Above each landing leg of the spraying drone, one M8 screw passes down through two 3 mm plates of 7075-T6 aluminium and into the leg. The plates are 50 mm apart there and would be pulled together when it's tightened. Please design what keeps them apart.

The holes in both plates are 9 mm, in line, and the screw is tightened to 10 kN at most. A hard landing adds 1,000 N, and 73 N m of bending at the lower plate. Power leads run past with their nearest side 10 mm from the screw's axis, so keep inside that. The place gets damp but not soaked. 2,000 a year.

This is a short strut, so a drilled length of round bar is enough, sawn to 50 mm and tumbled, then anodised against the damp. As drawn it is 6061-T6, but it must become 7075-T6, for the sake of its ends in a hard landing.

The outside is 18 mm, which leaves 1 mm to the leads. The hole is 9 mm, like the plates', so the screw drops straight through all three.

That gives an area of 0.785 x (18² - 9²) = 191 mm². Screw and landing together, 11 kN, press on it with 58 MPa. If it took all the bending too, that would add 73,000 / 537 = 136 MPa along the bar; 6061-T6 yields at about 275. The ends are another matter: they are only pressed on the plates and can't pull, so above 11,000 x 537 / 191 = 31 N m they lift on one side. With all 73 N m the force would sit 73,000 / 11,000 = 6.6 mm off the axis. That is still inside the 9 mm rim, so the pillar wouldn't tip, but the pressed edge would see about 385 MPa and yield. The plates take a share of the bending, but how much isn't known, so the bar must change to 7075-T6, like the plates, which yields at about 500. Even that needs the screw close to its 10 kN: at 9.3 kN the edge would already see about 500 MPa, and below 73,000 / 9 - 1,000 = 7,100 N the pillar would tip and stretch the screw. So tighten it close to 10 kN. A hard landing may still crush that edge a little and slacken the screw, so check its tightness after one. The length matters most, because it sets the plates' distance; the ends are left flat and square.

CAD program (build123d, mm):

```python
"""Pillar."""

from collections import namedtuple
from build123d import *

ROOT_H = 50  # the room between the two plates, and so the pillar's length
PILLAR_D = 18
CLEAR = {3: 3.4, 4: 4.5, 5: 5.5, 6: 6.6, 8: 9}
DOWN = (0, 0, -1)
ON_BASE = (Align.CENTER, Align.CENTER, Align.MIN)


def outline(corners, radius=0):
    with BuildSketch() as flat:
        with BuildLine():
            Polyline(*corners, close=True)
        make_face()
        if radius:
            fillet(flat.vertices(), radius)
    return flat.sketch


def turned(profile, axis=Axis.Z):
    """A solid of revolution from corners (radius, place along the axis)."""
    with BuildPart() as part:
        with BuildSketch(Plane.XZ):
            add(outline([(r, z) if axis == Axis.Z else (z, r) for r, z in profile]))
        revolve(axis=axis)
    return part.part


Drill = namedtuple("Drill", "at along d depth tap tap_depth pitch ream countersink", defaults=(None,) * 5)


def drilled(holes):
    """What these holes take away; a hole's depth counts to the drill's point."""
    bores = []
    for hole in holes:
        d = hole.ream or hole.d
        mouth = [(hole.tap / 2, 0), (hole.tap / 2, hole.tap_depth), (d / 2, hole.tap_depth)] if hole.tap else [(d / 2, 0)]
        if hole.countersink:
            mouth = [(hole.countersink / 2, 0), (d / 2, (hole.countersink - d) / 2)]
        bores.append(Plane(hole.at, z_dir=hole.along) * turned([(0, 0), *mouth, (d / 2, hole.depth - 0.3 * d), (0, hole.depth)]))
    return bores


PILLAR_HOLE = Drill((0, 0, ROOT_H), DOWN, CLEAR[8], ROOT_H + 4)

with BuildPart() as pillar:
    Cylinder(PILLAR_D / 2, ROOT_H, align=ON_BASE)
    add(drilled([PILLAR_HOLE]), mode=Mode.SUBTRACT)

result = pillar.part
```
